- Supports one side of the 10 mm pin that holds a linear actuator's rod end in a robot's thigh.
- Datum: the middle of the rod end. Its ball is 14 mm wide, so its face lies at 7 mm.
- The housing is an aluminium barrel, 20 mm outside with a 12 mm bore. It starts at 10 mm; the opposite barrel mirrors it.
- The sleeve can enter only from the 20 mm gap between the barrels, and its twin goes in the same way.
- A screw squeezes the barrels together, and this sleeve must pass up to 6 kN from barrel to ball.
- The pin brings 2.8 kN to each sleeve, reversing.
- The pin is pulled out whenever the actuator is changed.
- Needed: 160 a year, indoors.

The pin bends least if it is held right up to the ball, so the sleeve stands 3 mm out of its barrel and touches the ball. The pin then spans 14 mm instead of the 20 mm gap.

It has three steps. A seat of 12.03 mm, 10 mm long, presses into the barrel. A 16 mm flange, 1.5 mm thick, spreads the clamping force on the aluminium: 6 kN on 87 mm² is 69 MPa. A 13 mm nose meets the ball. With its chamfers that face has only about 25 mm², or 240 MPa, which calls for alloy steel.

The total length is 13 mm. Once the first sleeve is seated, 17 mm of the gap is left, so the second still goes in. The bore is reamed to 10.02 mm. Pressing the sleeve in closes it by about 0.01 mm, which leaves about 0.01 mm of play, so the pin still slides out by hand.

CAD program (CadQuery, mm):

```python
"""Anchor sleeve. Z = 0 is the seat's end inside the barrel, 20 mm from the middle of the rod end; Z runs toward the ball."""

import cadquery as cq

LEAD = 0.4  # lead-in chamfer of bores and shaft ends
SLIP = 0.02  # on the bore, for a pin that is pushed in by hand
TIGHT = 0.03  # on a steel pin or sleeve that is pressed into aluminium
ROD_EYE_Z = 10  # from the middle of the rod end to the barrel's face
PIN_D = 10  # ground h6; takes an ISO 12240-4 rod end, series K: 10 mm bore, ball 14 wide, eye 29 across
BALL_Z, NOSE_D = 7, 13  # at both ends of each actuator, the pin's right screw clamps that ball in the middle
ANCHOR_BORE, ANCHOR_SEAT, ANCHOR_FLANGE = 12, 10, (16, 1.5)  # for the steel sleeves in which the pin lies


def turned(steps, bore=0):
    """A bush or stud along Z from steps (diameter, to z), with a lead-in at each end."""
    bush = cq.Workplane("XY")
    z = 0
    for d, to in steps:
        bush = bush.circle(d / 2).extrude(to - z).faces(">Z").workplane()
        z = to
    if bore:
        bush = bush.hole(bore)
    return bush.faces("<Z or >Z").edges("%CIRCLE").chamfer(LEAD)


PIN_BORE = PIN_D + SLIP
ANCHOR_SLEEVE = ([(ANCHOR_BORE + TIGHT, ANCHOR_SEAT), (ANCHOR_FLANGE[0], ANCHOR_SEAT + ANCHOR_FLANGE[1]), (NOSE_D, ANCHOR_SEAT + ROD_EYE_Z - BALL_Z)], PIN_BORE)

result = turned(*ANCHOR_SLEEVE)
```
